Job: clamp a capillary sleeve, 0.635 ± 0.025 mm, in a 6-32 port and shut it on the capillary inside. The sleeve runs through this fitting and about 2 mm beyond its tip.

The port, measured inward from its mouth:
- thread 3.51 x 0.794 mm, full to 3.8 mm, tap lead to 5.0 mm
- clear hole 2.7 mm wide to 6.2 mm
- cone of 50°, 2.2 mm wide at 6.5 mm, down to a 0.68 mm bore

At 276 bar the sleeve is pushed out with 8.7 N. It is tightened by fingers, normally to 120 N·mm and to 170 for the finest capillaries. Outside the port keep within 8 mm of length and 12 mm across. Water, methanol, acetonitrile and a 121 °C autoclave; no metal. We make 10,000 a year, and our moulds cannot form threads under 4 mm.

The thread's core, about 2.6 mm, decides how hard this nut may be turned. At 170 N·mm it sees 16 × 170/(π × 2.6³) = 49 MPa in shear, and it would twist off near 250. So the head is kept small, 8.1 mm across with 3.7 mm of ribs.

PEEK suits the solvents and the autoclave. Head, nose and bore are moulded, and the thread is cut afterwards. The 1.25 mm of thread left outside the port gives the cutter its run-out.

A 2.4 mm shank passes the 2.7 mm hole. The nose is 32° in the 50° cone, so only its lip bears, 1.1 mm across and 0.21 mm thick. When tight it overlaps the seat by 0.23 mm, which takes up the sleeve's play and then squeezes it.

The bore is 0.68 mm over the last 1.5 mm only. Behind that it widens to a funnel and a 3.6 mm recess, which lead the sleeve in.

The part in CadQuery (millimetres):

```python
"""Small nut, standing on the end face of its head at z = 0. When it is tight the port's mouth is at z = 5.8, and the port runs on towards +z."""

from math import cos, pi, radians, sin, tan
import cadquery as cq

RIBS, RIB_DRAFT = 52, 1.7
RIB_DEPTH = 0.45  # of the ribs' spacing
FUNNEL_ANGLE, RECESS_DRAFT, RECESS_ROUND = 90, 1, 1  # a recess cores out the head and leads the sleeve in
CLOSE_L, CLOSE_ANGLE, CORE_DRAFT = 1.5, 10, 0.5  # a nut's bore narrows to a sliding fit only behind its lip
SMALL_THREAD_D = 3.51  # at the full size of the 6-32 standard
SMALL_SEAT_D, SMALL_SEAT_DEPTH, SMALL_SEAT_ANGLE = 2.2, 6.5, 50  # much wider than the nose, which bears at its lip only
SMALL_SQUEEZE = 0.23  # the seat's stretch, the sleeve's play, and what shuts the sleeve on its capillary
SLEEVE_BORE, SMALL_LEAD_BORE = 0.68, 0.85  # the bore behind the port's cone is 0.68 too
SMALL_OUT = 5.8
SMALL_HEAD_D, SMALL_HEAD_L, SMALL_NECK_L = 8.1, 3.7, 0.85
SMALL_FACE_D, SMALL_BEVEL = 7.3, 0.15
SMALL_ENGAGED, SMALL_NOSE_D, SMALL_LIP_D, SMALL_NOSE_ANGLE = 4.0, 2.4, 1.1, 32  # a stout nose, as it carries the seat's torque
SMALL_RECESS_D, SMALL_RECESS_L = 3.6, 1.8


def cone_length(wide, narrow, included):
    return (wide - narrow) / 2 / tan(radians(included / 2))


def drafted(d, length, draft):
    return d - 2 * length * tan(radians(draft))


SMALL_NUT_L = SMALL_OUT + SMALL_SEAT_DEPTH + cone_length(SMALL_SEAT_D, SMALL_LIP_D - SMALL_SQUEEZE, SMALL_SEAT_ANGLE)
SMALL_NOSE_L = cone_length(SMALL_NOSE_D, SMALL_LIP_D, SMALL_NOSE_ANGLE)
SMALL_THREAD = (SMALL_HEAD_L + SMALL_NECK_L, SMALL_OUT + SMALL_ENGAGED)


def half_section(*outline):
    """The points of the outline to revolve, from corners given as (diameter, z)."""
    return [(d / 2, z) for d, z in outline]


def stem(thread_d, start, end, nose_d):
    """Corners of a male thread, with its lead-in down to the foot of the nose."""
    return [(thread_d, start), (thread_d, end - (thread_d - nose_d) / 2), (nose_d, end)]


def recess(d, length, hole_d, hole_end):
    """Corners of a head's recess, its funnel, and the drafted hole that runs on from it."""
    floor_d = drafted(d, length, RECESS_DRAFT)
    hole_from = length + cone_length(floor_d, hole_d, FUNNEL_ANGLE)
    return [(0, 0), (d, 0), (floor_d, length), (drafted(hole_d, hole_from - hole_end, CORE_DRAFT), hole_from), (hole_d, hole_end)]


def passage(recess_d, recess_l, lead_bore, close_bore, length):
    """Corners of the way through a nut: recess, funnel, lead bore and close bore."""
    lead_to = length - CLOSE_L - cone_length(lead_bore, close_bore, CLOSE_ANGLE)
    return [*recess(recess_d, recess_l, lead_bore, lead_to), (close_bore, length - CLOSE_L), (close_bore, length), (0, length)]


def grooves(d, widest_at, end, draft):
    """The square vees between the ribs of a grip that is d across at widest_at; they run from z = 0 to end."""
    depth = RIB_DEPTH * pi * d / RIBS
    run = cq.Vector(end * tan(radians(draft)), 0, end)
    square = cq.Workplane("XY").center(drafted(d, widest_at, draft) / 2, 0).polygon(4, 2 * depth).val()
    vee = cq.Solid.extrudeLinear(square, [], run)
    return cq.Workplane("XY").polarArray(0, 180 / RIBS, 360, RIBS).eachpoint(lambda loc: vee.moved(loc))


end_d = drafted(SMALL_HEAD_D, SMALL_HEAD_L - SMALL_BEVEL, RIB_DRAFT)

# Head with its conical underside, thread and nose
nut = (
    cq.Workplane("XZ")
    .polyline(half_section(
        (0, 0), (SMALL_FACE_D, 0), (end_d, SMALL_BEVEL), (SMALL_HEAD_D, SMALL_HEAD_L),
        *stem(SMALL_THREAD_D, *SMALL_THREAD, SMALL_NOSE_D),
        (SMALL_NOSE_D, SMALL_NUT_L - SMALL_NOSE_L), (SMALL_LIP_D, SMALL_NUT_L), (0, SMALL_NUT_L)))
    .close()
    .revolve(360, (0, 0, 0), (0, 1, 0))
    .cut(grooves(SMALL_HEAD_D, SMALL_HEAD_L, SMALL_HEAD_L + SMALL_NECK_L, RIB_DRAFT))
)

# Recess, lead bore and sleeve bore
start, mouth, (floor_r, floor_z), *onward = half_section(
    *passage(SMALL_RECESS_D, SMALL_RECESS_L, SMALL_LEAD_BORE, SLEEVE_BORE, SMALL_NUT_L))
wall, funnel = radians(RECESS_DRAFT), radians(FUNNEL_ANGLE / 2)
setback = RECESS_ROUND * tan((funnel - wall) / 2)  # from the corner to either end of its round
bore = (
    cq.Workplane("XZ")
    .moveTo(*start)
    .lineTo(*mouth)
    .lineTo(floor_r + setback * sin(wall), floor_z - setback * cos(wall))
    .tangentArcPoint((floor_r - setback * sin(funnel), floor_z + setback * cos(funnel)), relative=False)
    .polyline(onward, includeCurrent=True)
    .close()
    .revolve(360, (0, 0, 0), (0, 1, 0))
)

result = nut.cut(bore)
```
